Each end of a Roots pump's chamber needs a wall that carries both shafts, level and 60 mm either side of centre. It is clamped between the housing's Ø360 flange and an oil-filled cover.

Depths run outward from the chamber face:
- Housing: Ø8 dowels 166.5 mm to either side, 24.5 up. Eight M10 cover screws pass on Ø332. Two M8 screws on the same circle hold the wall until its cover is on: seen from outside, one is 30° above level on the right, the other opposite.
- Cover: Ø290 register, 5 deep.
- On each shaft: two pairs of piston rings for a Ø50 bore, either side of depth 15, where nitrogen must enter from a G3/8 connection. Then a Ø62 oil thrower, blade at 32 to 35. Then a Ø72 bearing from 38, 27 wide at the motor end and 23 at the other, with a wave spring in 2.5 mm behind it and a cap in front, on four M6 screws on Ø88.
- A gutter delivers oil midway between the shafts, 64 mm up. Its flat foot, 52 mm wide and 14 high, is held by two M5 screws 38 mm apart, 51 up. The oil must reach behind both bearings and drain to the sump.

Rotor tips clear the housing by 0.3 mm. Joints bear 16 bar. 600 a year, two per pump.

One plate serves both ends. It is 30 mm thick at the rim, and its bearing bosses rise to 63 mm. The wide bearing then stands 2 mm proud and the narrow one sits 2 mm deep, which the caps can make up.

Bosses, and the bridge between them, suit a sand casting in ductile iron. It is cast with the chamber face down, so the bosses draw with 2° of draft. Bearing seats and dowel holes are bored in one set-up, because any shift between them comes out of the 0.3 mm tip gap.

The Ø50 seal bores open with a 30° lead-in that closes the piston rings. Ports in the rim feed nitrogen between the ring pairs through Ø10 drillings.

The bridge holds a vee-shaped oil pocket, open in front, where the gutter's foot shuts it. From it a Ø5 drilling runs behind each bearing, and an 8 mm slot underneath returns the oil. Both faces have an O-ring groove, since both are joints to the room.

The part in FreeCAD (millimetres):

```python
"""Bearing plate. The same at both ends; z = 0 closes the chamber."""

import math
import FreeCAD as App
import Part
from FreeCAD import Vector

CENTRES = 120
SHAFT_Y = CENTRES / 2  # the shafts lie this far to either side along x; y points up
BREAK = 0.5
RIM_BREAK = 0.8
LEAD_IN = 1
BLEND = 6
SMALL_BLEND = 3
SPIGOT_PLAY = 0.1  # off a spigot that centres a cover
G38 = 16.66  # ISO 228 G3/8
PITCH = {4: 0.7, 5: 0.8, 6: 1, 8: 1.25, 10: 1.5, 12: 1.75, 16: 2, 20: 2.5, G38: 1.337}
CLEAR = {4: 4.5, 5: 5.5, 6: 6.6, 8: 9, 10: 11, 12: 14.5, 16: 18}
SINK = {6: (11, 6.5), 8: (15, 9), 10: (18, 10.6)}  # counterbore and its depth
GROOVE = {2: (2.7, 1.5), 3: (4, 2.3), 4: (5.4, 3.1)}  # width and depth for an O-ring's cord
MAIN_RING = (300, 4)
PLUG_FACE_D = 26
PORT_THREAD = 14
RIM_D = 360
BOSS_BLEND = 4
COVER_PCD = 332
DOWEL_Y = 166.5
DOWEL_UP = 24.5
DOWEL_D = 8
PLATE_SCREW_ANGLE = 30
SEAL_BORE = 50
THROWER_ROOM = 65
BEARING_D = 72
BEARING_AT = 38
SPRING_ROOM = 2.5
SEAT_AT = BEARING_AT - SPRING_ROOM
PLATE_T = 30
WEB_T, REGISTER_D, REGISTER_W, REGISTER_H = 28, 290, 8, 4
BOSS_D, BOSS_H, BOSS_DRAFT = 106, 63, 2
CAP_PCD = 88
CAP_THREAD_L = 16
BRIDGE_W, BRIDGE_TOP = 56, 64  # joins the bosses above the shafts, and holds the oil pocket
POCKET_TIP, POCKET_FLOOR, POCKET_R = 48, 39, 4  # a vee of 90 degrees
FEED_D, FEED_AT, FEED_TILT, FEED_L = 5, 43.5, 10, 46  # drilled from the pocket's flanks to the back of each bearing
TAB_SCREWS = 38
TAB_UP = 51
TAB_THREAD_L = 10
RETURN_W, RETURN_R = 8, 45  # oil return under each bearing
RING_LEAD = 2  # 30 degree lead-in for the piston rings
GAS_PORT_R = 178
GAS_DRILLING = (PLUG_FACE_D, 10, 96)  # spot face, passage and its depth

X, Z = Vector(1, 0, 0), Vector(0, 0, 1)


def slope(degrees):
    return math.tan(math.radians(degrees))


def polar(r, degrees):
    return Vector(r * math.cos(math.radians(degrees)), r * math.sin(math.radians(degrees)), 0)


def bolt_circle(pcd, count, start=None):
    """Places on a circle; they straddle the axes unless a start angle is given."""
    start = 180 / count if start is None else start
    return [polar(pcd / 2, start + k * 360 / count) for k in range(count)]


def turn(*points):
    """Revolves a half section of (radius, z) about Z."""
    corners = [Vector(r, 0, z) for r, z in points]
    return Part.Face(Part.makePolygon(corners + corners[:1])).revolve(Vector(), Z, 360)


def bore(d, z0, z1):
    return Part.makeCylinder(d / 2, z1 - z0, Vector(0, 0, z0))


def blind_thread(d, depth):
    """A thread down from the origin, in a hole drilled two pitches deeper."""
    core, floor = (d - PITCH[d]) / 2, depth + 2 * PITCH[d]
    return turn((0, 0), (d / 2, 0), (d / 2, -depth), (core, -depth), (core, -floor), (0, -floor - 0.6 * core))


def sunk_hole(d, depth):
    """Clearance and counterbore for a socket screw, down from the origin."""
    return bore(CLEAR[d], -depth, 0).fuse(bore(SINK[d][0], -SINK[d][1], 5))


def ring_groove(ring):
    """An O-ring's groove, down from the origin. Vacuum draws the ring against the inner wall."""
    r, (width, depth) = ring[0] / 2, GROOVE[ring[1]]
    return turn((r, 0), (r + width, 0), (r + width, -depth), (r, -depth))


def plug_port(face, passage, reach):
    """An ISO 228 G3/8 port with its spot face, down from the origin, with a passage behind it."""
    return bore(face, 0, 6).multiFuse([blind_thread(G38, PORT_THREAD), bore(passage, -reach, 0)])


SHAFTS = [Vector(SHAFT_Y, 0, 0), Vector(-SHAFT_Y, 0, 0)]
COVER_HOLES = bolt_circle(COVER_PCD, 8)
PLATE_HOLES = bolt_circle(COVER_PCD, 2, PLATE_SCREW_ANGLE)
DOWELS = [Vector(side * DOWEL_Y, DOWEL_UP, 0) for side in (1, -1)]
CAP_HOLES = bolt_circle(CAP_PCD, 4)
RETURN_ENDS = [RETURN_W / 2 - r for r in (RETURN_R, THROWER_ROOM / 2)]
FEED_X = (SHAFT_Y - POCKET_TIP) / 2
FEEDS = [App.Placement(Vector(side * FEED_X, POCKET_TIP + FEED_X, FEED_AT),
                       App.Rotation(Z, side * 45) * App.Rotation(X, FEED_TILT - 90)) for side in (1, -1)]
TAB_HOLES = [Vector(side * TAB_SCREWS / 2, TAB_UP, 0) for side in (1, -1)]
GAS_PORTS = [App.Placement(Vector(side * GAS_PORT_R, 0, PLATE_T / 2),
                           App.Rotation(Z, Vector(side, 0, 0))) for side in (1, -1)]


def oil_return(z0, z1):
    """The slot under a bearing. Its inner end lies in the thrower's room."""
    outer, inner = RETURN_ENDS
    w = RETURN_W / 2
    a, b, c, d = Vector(-w, inner, z0), Vector(-w, outer, z0), Vector(w, outer, z0), Vector(w, inner, z0)
    edges = [Part.LineSegment(a, b), Part.Arc(b, Vector(0, outer - w, z0), c), Part.LineSegment(c, d), Part.LineSegment(d, a)]
    return Part.Face(Part.Wire([e.toShape() for e in edges])).extrude(Vector(0, 0, z1 - z0))


def boss_outline(z, inset):
    """The bosses and their bridge at height z, drawn in by inset from their foot."""
    grown = slope(BOSS_DRAFT) * (BOSS_H - WEB_T)
    r, half, top, blend = BOSS_D / 2 + grown, BRIDGE_W / 2 + grown, BRIDGE_TOP + grown, BLEND - 1
    low_x = SHAFT_Y - math.sqrt((r + blend) ** 2 - blend ** 2)
    side_x = half + blend
    side_y = math.sqrt((r + blend) ** 2 - (SHAFT_Y - side_x) ** 2)
    low = math.degrees(math.atan2(blend, SHAFT_Y - low_x))
    high = math.degrees(math.atan2(side_y, side_x - SHAFT_Y))
    # centre, radius, start and end angle; the hollow arcs run clockwise
    right = [(low_x, -blend, blend, 90, low),
             (SHAFT_Y, 0, r, 180 + low, 360 + high),
             (side_x, side_y, blend, 180 + high, 180),
             (half - blend, top - blend, blend, 0, 90)]
    left = [(-x, y, radius, 180 - end, 180 - start) for x, y, radius, start, end in reversed(right)]
    arcs = []
    for x, y, radius, start, end in right + left:
        radius += inset if end < start else -inset
        arcs.append([Vector(x, y, z) + polar(radius, angle) for angle in (start, (start + end) / 2, end)])
    edges = []
    for arc, following in zip(arcs, arcs[1:] + arcs[:1]):
        edges.append(Part.Arc(*arc).toShape())
        if arc[2].distanceToPoint(following[0]) > 1e-6:
            edges.append(Part.LineSegment(arc[2], following[0]).toShape())
    return Part.Wire(edges)


def bearing_plate_casting():
    r, register, top = RIM_D / 2, (REGISTER_D - SPIGOT_PLAY) / 2, PLATE_T + REGISTER_H
    casting = turn((0, 0), (r - RIM_BREAK, 0), (r, RIM_BREAK), (r, PLATE_T - RIM_BREAK), (r - RIM_BREAK, PLATE_T),
                   (register, PLATE_T), (register, top - LEAD_IN), (register - LEAD_IN, top),
                   (register - REGISTER_W, top), (register - REGISTER_W - 1, WEB_T), (0, WEB_T))
    rim = [e for e in casting.Edges if isinstance(e.Curve, Part.Circle) and abs(e.Curve.Center.z - WEB_T) < 1e-6]
    casting = casting.makeFillet(SMALL_BLEND, rim)
    grown = slope(BOSS_DRAFT) * (BOSS_H - WEB_T)
    bosses = Part.makeLoft([boss_outline(WEB_T, 0), boss_outline(BOSS_H, grown)], True, True)
    casting = casting.fuse(bosses).removeSplitter()
    reach = SHAFT_Y + BOSS_D / 2 + BLEND
    foot = [e for e in casting.Edges
            if all(abs(v.Z - WEB_T) < 1e-5 and math.hypot(v.X, v.Y) < reach for v in e.Vertexes)]
    return casting.makeFillet(BOSS_BLEND, foot)


seal, room, seat = SEAL_BORE / 2, THROWER_ROOM / 2, BEARING_D / 2
plate = bearing_plate_casting()

chamber = turn((0, 0), (seal, 0), (seal, PLATE_T - RING_LEAD), (seal + RING_LEAD * slope(30), PLATE_T), (room, PLATE_T), (room, SEAT_AT),
               (seat, SEAT_AT), (seat, BOSS_H - BREAK), (seat + BREAK, BOSS_H), (0, BOSS_H))
for shaft in SHAFTS:
    plate = plate.cut(chamber.translated(shaft))
    plate = plate.cut(oil_return(PLATE_T, BOSS_H).translated(shaft))

boss_top = Vector(0, 0, BOSS_H)
plate = plate.cut([blind_thread(6, CAP_THREAD_L).translated(boss_top + s + p) for s in SHAFTS for p in CAP_HOLES])

half = BRIDGE_W / 2
vee = [Vector(0, POCKET_TIP, POCKET_FLOOR), Vector(half, POCKET_TIP + half, POCKET_FLOOR), Vector(-half, POCKET_TIP + half, POCKET_FLOOR)]
pocket = Part.Face(Part.makePolygon(vee + vee[:1])).extrude(Vector(0, 0, BOSS_H - POCKET_FLOOR))
tip = [e for e in pocket.Edges if abs(e.CenterOfMass.x) < 1e-6 and abs(e.CenterOfMass.y - POCKET_TIP) < 1e-6]
plate = plate.cut(pocket.makeFillet(POCKET_R, tip))

for feed in FEEDS:
    plate = plate.cut(bore(FEED_D, -FEED_L, 1).transformed(feed.toMatrix()))

plate = plate.cut([blind_thread(5, TAB_THREAD_L).translated(boss_top + p) for p in TAB_HOLES])

plate_top = Vector(0, 0, PLATE_T)
groove = ring_groove(MAIN_RING)
plate = plate.cut([groove.rotated(Vector(), X, 180), groove.translated(plate_top)])

plate = plate.cut([bore(CLEAR[10], 0, PLATE_T).translated(p) for p in COVER_HOLES])
plate = plate.cut([sunk_hole(8, PLATE_T).translated(plate_top + p) for p in PLATE_HOLES])
plate = plate.cut([bore(DOWEL_D, 0, PLATE_T).translated(p) for p in DOWELS])

for port in GAS_PORTS:
    plate = plate.cut(plug_port(*GAS_DRILLING).transformed(port.toMatrix()))

result = plate.removeSplitter()
Part.show(result)
```
